A reagent reservoir on a laboratory bench needs a cover against dust and evaporation, taken off many times a day with one gloved hand.

Requirements, with the top of the reservoir's rim as datum:

- The rim is 127 x 44 mm outside, with corners of 2 mm radius and a top edge rounded to 1.4 mm. Below it the outer sides flare 8° a side, unbroken for 27 mm.
- The empty reservoir weighs 0.17 N and must stay on the bench when the cover is lifted.
- The cover can't slide off sideways, and clears the rim within 10 mm of lift.
- Steam must get in and out during 20 minutes at 121 °C.
- It resists ethanol and dilute bleach, and its underside carries no moulding scar.
- Five covers stack within 40 mm and separate freely.
- Mass: 7 g at most.
- 200,000 a year, from tools that open in one straight line.

Any catch strong enough to matter would lift a 0.17 N reservoir, so the lid just rests on the rim. It weighs about 6 g, or 0.06 N, and steam passes the unsealed joint.

A flat panel carries a wall that reaches 7.2 mm below the rim. The wall follows the 8° flare with 0.5 mm of play a side, so it stops sideways travel yet loosens as soon as it rises.

Polypropylene stands the heat and the cleaning liquids. Injection moulding gives a 0.8 mm wall, and the taper lets it draw.

Stacked lids would wedge at 0.8 / tan 8° = 5.7 mm. Two round-backed lugs on each long side, 6.5 mm high, catch the next lid's edge first and keep the walls 0.11 mm apart. Five lids stand 34 mm high.

The feed enters on top, at the floor of a 0.5 mm dimple. The ceiling bulges by as much beneath it, so the dimple doesn't thin the wall.

CAD program (CadQuery, mm):

```python
"""Lid, upright, with its lower edge at z = 0 and the top of the reservoir's rim at z = 7.2.

The skirt is the reservoir's flared outer sides. flare() and skirt() take heights from the reservoir's foot, 34 mm below the top of the rim.
"""

from math import radians, tan
import cadquery as cq

WALL = 0.8  # thin enough for nested walls to stand 0.1 apart at their stops
DRAFT = 8  # the reservoir's skirt and the lid
RIM_L, RIM_W, HEIGHT = 127, 44, 34
RIM_R = 1.4
CORNER_R = 2
LID_H = 8
LID_PLAY = 0.5  # a side over the skirt
LUG_PITCH, LUG_D, LUG_H, LUG_DRAFT = 85, 5, 6.5, 3
DIMPLE_D = 5.5
DIMPLE_H, DIMPLE_DRAFT = 0.5, 60
SEAT_Z = HEIGHT + WALL - LID_H  # lower edge of the closed lid


def flare(z):
    """How far the skirt stands outside the rim at height z."""
    return (HEIGHT - z) * tan(radians(DRAFT))


LID_Y = RIM_W / 2 + flare(SEAT_Z) + LID_PLAY + WALL  # half the lid's width at its edge


def skirt(out, bottom, top, edge_r=0):
    """A drafted block between two heights, whose sides lie so far outside the skirt."""
    grow = 2 * (flare(bottom) + out)
    block = (
        cq.Workplane("XY", origin=(0, 0, bottom))
        .rect(RIM_L + grow, RIM_W + grow)
        .extrude(top - bottom, taper=DRAFT)
        .edges("not #Z")
        .fillet(CORNER_R + out)
    )
    if edge_r:
        block = block.faces(">Z").edges().fillet(edge_r)
    return block


def dimple(radius, top):
    """A cone that narrows downwards from the given height."""
    floor_r = radius - DIMPLE_H * tan(radians(DIMPLE_DRAFT))
    return cq.Workplane(
        obj=cq.Solid.makeCone(
            floor_r, radius, DIMPLE_H, cq.Vector(0, 0, top - DIMPLE_H), cq.Vector(0, 0, 1)
        )
    )


lowered = (0, 0, -SEAT_Z)
lid = skirt(LID_PLAY + WALL, SEAT_Z, HEIGHT + WALL, RIM_R).translate(lowered)

# Two stacking lugs a side, which run out into the drafted wall
lugs = (
    cq.Workplane("XY")
    .rarray(LUG_PITCH, 2 * LID_Y - LUG_D, 2, 2)
    .circle(LUG_D / 2)
    .extrude(LUG_H, taper=LUG_DRAFT)
)
lid = lid.union(lugs)
lid = lid.cut(skirt(LID_PLAY, SEAT_Z, HEIGHT, RIM_R - WALL).translate(lowered))

# The gate breaks at the floor of a dimple, so that its scar stays under the panel's face
lid = lid.union(dimple(DIMPLE_D / 2 + WALL, LID_H - WALL))
lid = lid.cut(dimple(DIMPLE_D / 2, LID_H))

result = lid
```
